Design the lid that guards two fibre ports in a tool bag and, swung open, props a 300 g meter on a bench at 10° or more. A soft TPU boot carries it. Datum: centre line, y toward the ports, z from the boot's back.

- Cheeks at x ±33.9, each with an eye 3.6 in diameter and 3.2 deep at y 77, z 3.6, entered from the back through a 2.8 throat.
- Cheek slots to x ±43.4, z 13.1 to 23.8, floors at y 90.8 (88.3 beyond x ±37.3).
- Beads 0.75 proud of the cheeks at y 89.5, z 1.7.
- A shelf, 2.6 thick, ending at y 73. Its bevel stops a floor at z 3 after 150°.
- A cut-out in the front rim above z 32.9: x ±29.5 at y 70.3, widening to ±34.1 at y 97.
- Capped ports reach y 86.6, z 13.9 to 23.3.

It must take a 1 m fall on its end. Yearly: 10,000.

A lid that also carries weight wants a stiff material, so this is an ABS moulding with walls of about 2 mm. A slide forms the hollow between roof and floor.

The sides clear the cheeks by about 0.3 mm. Pins of 4 mm are squeezed in the 3.6 mm eyes, which gives the friction meant to hold the lid at any angle. The floor starts at y 72.2 and laps the shelf by 0.8 mm, closing the bay at the back.

Two ears reach x ±42 and rest on the slots' floors, so a blow on the end passes into the soft cheeks as well as the pins. They are cut back to an 18.9 mm radius about the hinge to swing clear.

The end's upper corner lies about 37 mm from the hinge. At 150° it hangs straight below it and tilts the meter by about 12°.

CAD program (CadQuery, mm):

```python
"""Port cover."""

from math import cos, radians, sin, tan
import cadquery as cq

FACE = 31
ROOT_R = 0.6
BOOT_WALL = 2.6
BOOT_H = 37
ROOM_TOP = BOOT_WALL + FACE + 0.3
CHEEK_X = 33.9
SHELF_Y = 73
SLOT_X = 43.4
COVER_END, COVER_R, COVER_SIDE, COVER_Z, COVER_T = 96, 278, [(29.4, 70.4), (34, 97)], (3, 36.6), 2
COVER_SKIRT_Y = 75.5
COVER_EDGE = 1.2
EAR_X = 42
EAR_Y = 90.8
EAR_Z = (15.5, 23.5)
COVER_X, FLOOR_Y, COVER_DRAFT, EAR_CLEAR = CHEEK_X - 0.3, SHELF_Y - 0.8, 0.6, 18.9  # the floor laps the boot's shelf
PIVOT_Y = 77
PIVOT_Z = 3.6
PIN_D = 4
PIN_L = 3


def up(z):
    return cq.Workplane("XY", origin=(0, 0, z))


def outward(y):
    """Faces the ports; x is mirrored."""
    return cq.Workplane(cq.Plane(origin=(0, y, 0), xDir=(-1, 0, 0), normal=(0, 1, 0)))


def side(x):
    """Faces +x; the sketch's x and y are y and z."""
    return cq.Workplane("YZ", origin=(x, 0, 0))


def both_sides(points):
    return [*points, *((-x, y) for x, y in reversed(points))]


def span(a, b):
    return (a + b) / 2, abs(b - a)


def cover_room():
    """The hollow between floor and roof, open toward the case; the side walls slope from the hinge up to the end wall."""
    (z0, z1), mouth, reach = COVER_Z, COVER_SIDE[0][1] - 1, 30
    floor, roof, rise = z0 + COVER_T - 0.2, z1 - COVER_T, tan(radians(COVER_DRAFT))
    end = cq.Solid.makeCone(
        COVER_R - COVER_T,
        COVER_R - COVER_T - z1 * rise,
        z1,
        pnt=cq.Vector(0, COVER_END - COVER_R, z0),
        dir=cq.Vector(0, 0, 1),
    )
    room = (
        outward(mouth)
        .center(0, span(floor, roof)[0])
        .rect(2 * (COVER_X - COVER_T), roof - floor)
        .extrude(reach, taper=COVER_DRAFT)
        .intersect(cq.Workplane(obj=end))
        .faces(">Y")
        .edges()
        .fillet(ROOT_R)
    )
    slope = (
        side(-COVER_X)
        .polyline([
            (mouth, z0),
            (FLOOR_Y, z0),
            (FLOOR_Y, floor + 0.2),
            (EAR_Y, roof - 4),
            (EAR_Y, roof - (EAR_Y - mouth) * rise),
            (mouth, roof),
        ])
        .close()
        .extrude(2 * COVER_X)
    )
    return room.union(slope)


def make_port_cover():
    (z0, z1), tail = COVER_Z, COVER_SIDE[0][1]
    outline = (
        cq.Sketch()
        .push([(0, tail - 0.3 + COVER_END / 2)])
        .rect(2 * COVER_X, COVER_END)
        .reset()
        .push([(0, COVER_END - COVER_R)])
        .circle(COVER_R, mode="i")
        .reset()
        .vertices(">Y")
        .fillet(2.2)
        .reset()
    )
    cover = up(z0).placeSketch(outline).extrude(z1 - z0, taper=COVER_DRAFT).cut(cover_room())

    # The roof narrows and falls away toward the case; the end is bevelled at the roof and rounded at the floor
    roof = (
        up(ROOM_TOP - 0.4)
        .polyline(both_sides(COVER_SIDE))
        .close()
        .offset2D(-0.2, "intersection")
        .extrude(BOOT_H - ROOM_TOP)
        .edges("|Z")
        .edges("<Y")
        .fillet(4 - 0.2)
    )
    margin = up(ROOM_TOP - 0.4).rect(2 * CHEEK_X, 2 * COVER_END).extrude(BOOT_H - ROOM_TOP).cut(roof)
    fall = (
        side(-CHEEK_X)
        .polyline([(tail, z1), (tail, z1 - 1), (COVER_SKIRT_Y, z1 - 0.6), (COVER_SKIRT_Y, z1)])
        .close()
        .extrude(2 * CHEEK_X)
    )
    round_y, round_z = COVER_END - COVER_EDGE, z0 + COVER_EDGE
    end_edges = (
        side(0)
        .moveTo(round_y, z0 - COVER_EDGE)
        .lineTo(COVER_END + COVER_EDGE, z0 - COVER_EDGE)
        .lineTo(COVER_END + COVER_EDGE, round_z)
        .lineTo(COVER_END, round_z)
        .threePointArc(
            (round_y + COVER_EDGE * cos(radians(45)), round_z - COVER_EDGE * sin(radians(45))),
            (round_y, z0),
        )
        .close()
        .polyline([(COVER_END - 2.2, z1), (COVER_END, z1 - 0.8), (COVER_END, z1)])
        .close()
        .revolve(360, (COVER_END - COVER_R, 0), (COVER_END - COVER_R, 1))
    )
    cover = cover.cut(margin).cut(fall).cut(end_edges)

    # Ears, relieved behind to swing clear of their slots
    ear = (
        cq.Sketch()
        .push([(span(CHEEK_X - 2, EAR_X)[0], EAR_Y + 3)])
        .rect(EAR_X - CHEEK_X + 2, 6)
        .reset()
        .push([(0, COVER_END - COVER_R)])
        .circle(COVER_R - 0.15, mode="i")
        .reset()
        .vertices(">X")
        .fillet(0.6)
        .reset()
    )
    swing = side(-SLOT_X).center(PIVOT_Y, PIVOT_Z).circle(EAR_CLEAR).extrude(2 * SLOT_X)
    ears = (
        up(EAR_Z[0])
        .placeSketch(ear)
        .extrude(span(*EAR_Z)[1], taper=COVER_DRAFT)
        .cut(swing)
        .mirror("YZ", union=True)
    )

    # Hinge pins
    pins = (
        side(COVER_X - COVER_T)
        .center(PIVOT_Y, PIVOT_Z)
        .circle(PIN_D / 2)
        .extrude(CHEEK_X + PIN_L - COVER_X + COVER_T)
        .faces(">X")
        .edges()
        .chamfer(0.4)
        .mirror("YZ", union=True)
    )
    return cover.union(ears).union(pins)


result = make_port_cover()
```
